Between a piston rod's shoulder and the main piston of a small air cylinder sits a piece that closes in a ring magnet and backs a soft bumper.

- The rod's shoulder is 5.56 mm across, and a 3.47 mm tip continues through the stack.
- Behind, the main piston's hub bears on it with a ring from 5.5 to 6.7 mm diameter. An O-ring lies inside that ring and must be kept in.
- The magnet around the hub is 9.5 mm outside and 7 mm inside.
- In front, the bumper ring is 9 mm across.
- The cylinder bore is 10 mm and must not be touched.
- Fixing the stack presses it together once with 1.4 kN. In service it sees 250 N.
- At most 3 mm of length is free. It should not matter which way round it is fitted. 8,000 a year.

The piece is a plain washer, turned from 6061-T6 bar. Both faces are alike, with the same chamfers, so it cannot be fitted the wrong way round.

It is 9.8 mm across, which covers the magnet and the bumper and stays 0.1 mm clear of the bore. The hole is reamed to 3.5 mm for the rod's tip, with 0.2 mm chamfers.

The pressing force decides the material's strength. At the rod's shoulder the contact ring runs from 3.9 to 5.56 mm, or 12.3 mm², so 1.4 kN gives about 114 MPa. The hub's ring has 11.5 mm² and about 122 MPa. Both are well below the yield of 6061-T6. The length is 2.5 mm. The flat rear face shuts in the O-ring without a groove of its own.

The model, in build123d:

```python
"""Front piston."""

from build123d import *

BREAK = 0.2
CHAMFER = 0.3
PISTON_D, PISTON_BORE = 9.8, 3.5
FRONT_PISTON_L = 2.5
UP = (Align.CENTER, Align.CENTER, Align.MIN)
DOWN = (Align.CENTER, Align.CENTER, Align.MAX)


def mouths(points, outward):
    """Places of holes on a face."""
    return Locations(*[Plane(point, z_dir=outward) for point in points])


def chamfered_hole(d, depth, edge=CHAMFER):
    """Cuts a flat-bottomed hole with a lead-in at the current places."""
    Hole(d / 2, depth)
    Cone(d / 2, d / 2 + edge, edge, align=DOWN, mode=Mode.SUBTRACT)


with BuildPart() as piston:
    Cylinder(PISTON_D / 2, FRONT_PISTON_L, align=UP)
    chamfer(piston.edges().filter_by(GeomType.CIRCLE), CHAMFER)
    for z, way in ((0, -1), (FRONT_PISTON_L, 1)):
        with mouths([(0, 0, z)], (0, 0, way)):
            chamfered_hole(PISTON_BORE, FRONT_PISTON_L, BREAK)

result = piston.part
```
